In a walking robot's knee a push rod moves the shin. This pin joins the two.

- The rod's end holds a full-complement needle bearing, 18 mm bore and 16 mm wide, whose needles run directly on the pin.
- The pin spans two aluminium cheeks, each 9.5 mm thick and 17 mm apart. They are bored to suit it.
- One cheek is fitted first and keeps the pin. The other goes on last, by hand, and has to be located by the pin within 0.02 mm.
- Nothing may stand out of the cheeks.
- Load: up to 25.3 kN across the pin, pushing and pulling, with every step.
- The pin must not wander sideways, and there is no room for clips.
- 300 a year, greased for life.

Needles running on the pin make it a bearing race, so it is 100Cr6, turned, hardened and ground. The middle is 17.995 mm across and 16.9 mm long.

The ends step down to 14 mm. The shoulders then shut the pin in between the cheeks with 0.1 mm of play, and no clip is needed. Each end carries half the load: 12,650/154 = 82 MPa in shear, and 12,650/(14 × 7.8) = 116 MPa on the aluminium, since the chamfers of pin and bores leave at least 7.8 mm of each end to bear. Bending is harder on the pin: that half acts about 4.6 mm outside the shoulder, which gives 12,650 × 4.6/269.4 = 216 MPa in the 14 mm section, pushing and pulling.

The two ends differ on purpose. One is 14.042 mm, a press fit in the first cheek. The other is 13.98 mm, so the last cheek slides on and is still located within 0.02 mm. Both ends are 9 mm long, which keeps them about 0.5 mm below the outer faces, and have 0.5 mm chamfers to lead them in.

The inner corner at each shoulder has a 0.4 mm radius. A square one can't be ground, and a crack would start there. With the radius the 216 MPa rise about 2.2 times, to some 475 MPa, against roughly 700 that hard, ground 100Cr6 stands in reversed bending. The inner edge of each cheek's bore needs a 0.6 mm chamfer to clear the radius, or the cheeks would jam on it before they close. That chamfer is asked of the cheeks' designer.

The part in CadQuery (millimetres):

```python
"""Lug pin."""

import cadquery as cq

SPLIT = 0.5
LEAD_IN = 0.5
PIN_STRAIN = 0.003
RACEWAY = 0.005
END_PLAY = 0.05
LOCATING = 0.02  # play of the one pin that locates a half
KNEE_ROD_Y = (-8, 8)
ROD_NEEDLES = (18, 24, 16, 30)  # bore, outside, width, static rating in kN
ROD_PIN_END = 14
SHOULDER_RADIUS = 0.4  # in the inner corners, against cracks; a 0.6 mm chamfer on the cheeks' bores clears it
SHIN_HALF = 18
KNEE_FORK = KNEE_ROD_Y[1] + SPLIT


def tight(d):
    return round(d * (1 + PIN_STRAIN), 3)


# Hardened and ground. It starts at z = 0.
# Its thick middle is shut in between the two cheeks.
end_length = SHIN_HALF - SPLIT - KNEE_FORK
shoulder = end_length + 2 * (KNEE_FORK - END_PLAY)
length = shoulder + end_length

first = tight(ROD_PIN_END) / 2
middle = (ROD_NEEDLES[0] - RACEWAY) / 2
last = (ROD_PIN_END - LOCATING) / 2

result = (
    cq.Workplane("XZ")
    .moveTo(0, 0)
    .lineTo(first - LEAD_IN, 0)
    .lineTo(first, LEAD_IN)
    .lineTo(first, end_length - SHOULDER_RADIUS)
    .tangentArcPoint((SHOULDER_RADIUS, SHOULDER_RADIUS))
    .lineTo(middle, end_length)
    .lineTo(middle, shoulder)
    .lineTo(last + SHOULDER_RADIUS, shoulder)
    .tangentArcPoint((-SHOULDER_RADIUS, SHOULDER_RADIUS))
    .lineTo(last, length - LEAD_IN)
    .lineTo(last - LEAD_IN, length)
    .lineTo(0, length)
    .close()
    .revolve(360, (0, 0, 0), (0, 1, 0))
)
```
